A mower's floating shell has an opening in which a fixed camera deck stands. This glossy trim lines the opening.

Datum: ground under the drive axle; y rearward, z up, mm.
- Opening's edge, left half, spline control points (right half mirrored): (30,-376,175) (66,-374,175) (95,-373,174) (116,-370,174) (128,-348,175) (137,-322,178) (143,-297,183) (142,-272,187) (141,-246,191) (141,-220,195) (140,-196,198) (140,-172,202) (139,-144,206) (138,-108,211) (138,-60,218) (138,-4,227) (132,36,231) (117,61,232) (102,85,232) (88,106,232) (72,122,232) (48,124,232) (22,124,232).
- Inside it the shell has a ledge, 9 lower and 10.5 wide, which can have shallow recesses and is reached from below.
- Deck wall: y -358 at the nose (z 188), x ±119 at y -290 (z 196), y 104 at the tail (z 232).
- The shell moves 5 rearward and 6.8 forward, and swings 0.7° either way about the datum's upright axis. Forward, this part ends the travel against the deck, with 13.4 kg at 0.5 m/s.
- Outdoors; 50,000 yearly.

The deck's clearance sets the inner edge. At the tail it lies at y 111, about 7 mm from the deck, so it meets the deck as the 6.8 mm forward travel ends. At the nose its top lies at y -367 and the land below reaches 1.3 mm further in, which leaves over 7 mm for 5 mm of travel. At the sides, at y -290, almost 6 mm is left, of which the swing takes 3.5 mm. The outer edge starts 1.8 mm inside the shell's opening, and the band slopes from one to the other.

Since this rim takes the blow from behind, I choose tough PC-ABS, injection moulded and then painted for gloss and against the sun. The wall is 3.5 mm deep, measured downward. At the nose the band is steep, and that depth alone would leave it thin. There its lower face also steps inward by about 1.3 mm, and both edges end in a small land.

Ten bosses, 5.8 mm thick, reach down into shallow recesses of the ledge, five on each side. Their holes are 2.3 mm wide and, but for the two at the nose, 7.5 deep, for screws from below, so none shows. The two bosses at the nose are taller, about 11.5 mm, and a hole of 7.5 mm would leave about 4 mm of solid plastic between hole and band, and sink marks in the glossy face. So these two holes run up to the band. Its underside climbs about 2 mm for each mm rearward, and their ends slant with it, from 9.5 mm deep at the front to 13.5 mm at the rear; a level end at 11 mm would cut 1.5 mm into the band at the front and leave 2.5 mm of solid plastic under it at the rear. The mould's pins for these two holes are keyed, so that they can't turn.

CAD program (build123d, mm):

```python
"""Collar."""

import math
from build123d import *

WALL, THICK = 3.0, 3.5  # walls of small and of large mouldings
SIDES = (1, -1)
UP = (0, 0, 1)
SMALL = {"d": 2.9, "head": (5.5, 2.4), "pilot": 2.3, "clear": 3.4, "boss": 6.0}
SHELL_RIBS = [
    ((35, -429, 108), (35, -428, 112), (34, -411, 135), (32, -394, 156), (30, -376, 175)),
    ((80, -427, 107), (80, -426, 111), (75, -409, 134), (70, -392, 155), (66, -374, 175)),
    ((118, -426, 107), (118, -425, 111), (110, -408, 134), (102, -391, 155), (95, -373, 174)),
    ((148, -418, 107), (147, -417, 111), (138, -402, 134), (127, -387, 155), (116, -370, 174)),
    ((166, -384, 108), (165, -383, 112), (154, -373, 135), (142, -361, 156), (128, -348, 175)),
    ((181, -350, 109), (180, -349, 113), (167, -341, 137), (153, -331, 159), (137, -322, 178)),
    ((192, -316, 110), (191, -316, 114), (176, -310, 140), (160, -304, 163), (143, -297, 183)),
    ((192, -275, 111), (191, -275, 115), (176, -274, 142), (159, -273, 166), (142, -272, 187)),
    ((192, -220, 113), (191, -220, 117), (176, -228, 145), (159, -237, 170), (141, -246, 191)),
    ((193, -168, 115), (192, -168, 119), (176, -186, 147), (158, -203, 173), (141, -220, 195)),
    ((202, -126, 116), (198.5, -134, 120), (177, -156, 149), (157, -176, 176), (140, -196, 198)),
    ((204, -112, 118), (196.5, -131, 136), (174, -140, 158), (155, -157, 180), (140, -172, 202)),
    ((204, -101, 160), (197.5, -121, 166), (173, -127, 177), (153, -136, 190), (139, -144, 206)),
    ((205, -80, 190), (198, -98, 199), (175, -103, 206), (153, -106, 204), (138, -108, 211)),
    ((205, -52, 212), (197, -61, 226), (181, -63, 233), (157, -62, 223), (138, -60, 218)),
    ((205, 0, 226), (197, 0, 239), (184, -2, 243), (160, -4, 235), (138, -4, 227)),
    ((205, 56, 210), (198, 60, 223), (187, 62, 238), (158, 52, 239), (132, 36, 231)),
    ((205, 92, 172), (202, 100, 187), (192, 99, 223), (152, 88, 240), (117, 61, 232)),
    ((199, 126, 172), (198, 126, 180), (186, 122, 218), (141, 119, 241), (102, 85, 232)),
    ((171, 166, 178), (170, 165, 182), (163, 159, 222), (131, 149, 242), (88, 106, 232)),
    ((135, 201, 186), (135, 200, 190), (131, 195, 231), (114, 178, 242), (72, 122, 232)),
    ((88, 206, 190), (88, 205, 194), (87, 202, 238), (80, 190, 242), (48, 124, 232)),
    ((40, 206, 192), (40, 205, 196), (40, 202, 240), (36, 190, 242), (22, 124, 232)),
]
LEDGE_DROP = 9
COLLAR_EDGE = [
    (29, -367, 188), (62, -366, 188), (89, -364, 187), (108, -363, 187), (118, -344, 188), (123, -320, 190), (126, -296, 193), (126, -272, 196),
    (126, -246, 199), (126, -220, 202), (125, -196, 204), (125, -172, 207), (125, -144, 210), (125, -108, 215), (125, -60, 221), (125, -4, 228),
    (120, 31, 231), (106, 54, 232), (91, 77, 232), (78, 97, 232), (66, 110, 232), (45, 111, 232), (21, 111, 232),
]
COLLAR_LAND = 1.5  # where the collar is steep, both its edges end in a land
COLLAR_SHARES = (0.09, 0.33, 0.55, 0.8, 0.94)  # where its screws lie along the edge
COLLAR_BOSS = 5.8
COLLAR_SOCKET = 2.5
COLLAR_PILOT = 7.5
CUT = Mode.SUBTRACT


def slope(angle):
    return math.tan(math.radians(angle))


def pairs(places):
    """Each place on the left and on the right."""
    return [(side * x, *rest) for x, *rest in places for side in SIDES]


def rod(at, d, length, axis=UP, draft=0.0):
    """A round post or hole from a point along an axis; it narrows by the draft."""
    plane = Plane(at, z_dir=axis)
    return Solid.make_cone(d / 2, d / 2 - length * slope(draft), length, plane) if draft else Solid.make_cylinder(d / 2, length, plane)


def pilot(mouth, depth, axis, screw):
    """The cored hole of a screw boss."""
    return rod(mouth, screw["pilot"], depth, axis, 0.55)


def ring(points, z=None):
    """Control points of half a ring, as they are or laid level at z."""
    return [Vector(p[0], p[1], p[2] if z is None else z) for p in map(tuple, points)]


def inward(points):
    """For each control point, the step in plan that moves the ring in by 1."""
    flip = lambda p: Vector(-p.X, p.Y, p.Z)
    run = [flip(points[0]), *points, flip(points[-1])]
    legs = [Vector(a.Y - b.Y, b.X - a.X, 0).normalized() for a, b in zip(run, run[1:])]
    return [(a + b) / (1 + a.dot(b)) for a, b in zip(legs, legs[1:])]


def inset(points, by=0.0, up=0.0):
    return [p + n * by + Vector(0, 0, up) for p, n in zip(points, inward(points))]


def curve(points):
    """The spline of half a ring; it meets the centre plane squarely."""
    poles = [Vector(0, points[0].Y, points[0].Z), *points, Vector(0, points[-1].Y, points[-1].Z)]
    spans = len(poles) - 3
    return Edge.make_bspline(poles, [0] * 3 + list(range(spans + 1)) + [spans] * 3, 3)


def skin(*bands, closed=False):
    """A solid through rings. A tuple of rings is one smooth face; all other steps are ruled. Either the last ring leads back to the first, or both are level and capped."""
    runs = [list(band) if isinstance(band, tuple) else [band] for band in bands]
    faces = [Shell.make_loft([Wire([curve(r)]) for r in run]).face() for run in runs if len(run) > 1]
    faces += [Face.make_surface_from_curves(curve(a[-1]), curve(b[0])) for a, b in zip(runs, runs[1:] + runs[:1] * closed) if a[-1] is not b[0]]
    faces += [face.mirror(Plane.YZ) for face in faces]
    if not closed:
        faces += [Face(Wire([curve(r), curve(r).mirror(Plane.YZ)])) for r in (runs[0][0], runs[-1][-1])]
    return Solid(Shell(faces))


SHELL_FOOT, SHELL_LIP, SHELL_LOW, SHELL_HIGH, SHELL_EDGE = (ring(row) for row in zip(*SHELL_RIBS))
COLLAR_SCREWS = [tuple(round(v, 1) for v in curve(inset(SHELL_EDGE, 5.6, 1.2 - LEDGE_DROP - COLLAR_SOCKET)) @ share) for share in COLLAR_SHARES]


def collar_rings(down=0.0, land=0.0):
    """Foot and top edge of the collar, lowered by down; they move in by land, as far as the collar is steep."""
    foot, edge = inset(SHELL_EDGE, 1.8), ring(COLLAR_EDGE)
    steps = [n * land * (q - p).normalized().Z - Vector(0, 0, down) for p, q, n in zip(foot, edge, inward(edge))]
    return [[p + s for p, s in zip(row, steps)] for row in (foot, edge)]


def collar_middle():
    """Rings within the collar's wall, from its outer edge to its inner one."""
    return collar_rings(WALL / 2)[0], collar_rings(WALL / 2, COLLAR_LAND)[1]


middle = collar_middle()
under = skin(ring(middle[0], 150), *middle, ring(middle[1], 155))
low = collar_rings(THICK + 0.2, COLLAR_LAND)  # just under the band
below = skin(ring(low[0], 150), *low, ring(low[1], 155))
with BuildPart() as collar:
    add(skin(*collar_rings(), collar_rings(0.8, COLLAR_LAND)[1], *collar_rings(THICK, COLLAR_LAND)[::-1], collar_rings(THICK - 1)[0], closed=True))
    add((Compound([rod(at, COLLAR_BOSS, 30, UP, -0.6) for at in pairs(COLLAR_SCREWS)]) & under).solids())
    add([pilot(at, COLLAR_PILOT, UP, SMALL) for at in pairs(COLLAR_SCREWS[1:])], mode=CUT)
    # in the tall bosses at the nose the holes run up to the band and slant with it, against sink marks
    add((Compound([pilot(at, 16, UP, SMALL) for at in pairs(COLLAR_SCREWS[:1])]) & below).solids(), mode=CUT)

result = collar.part
```
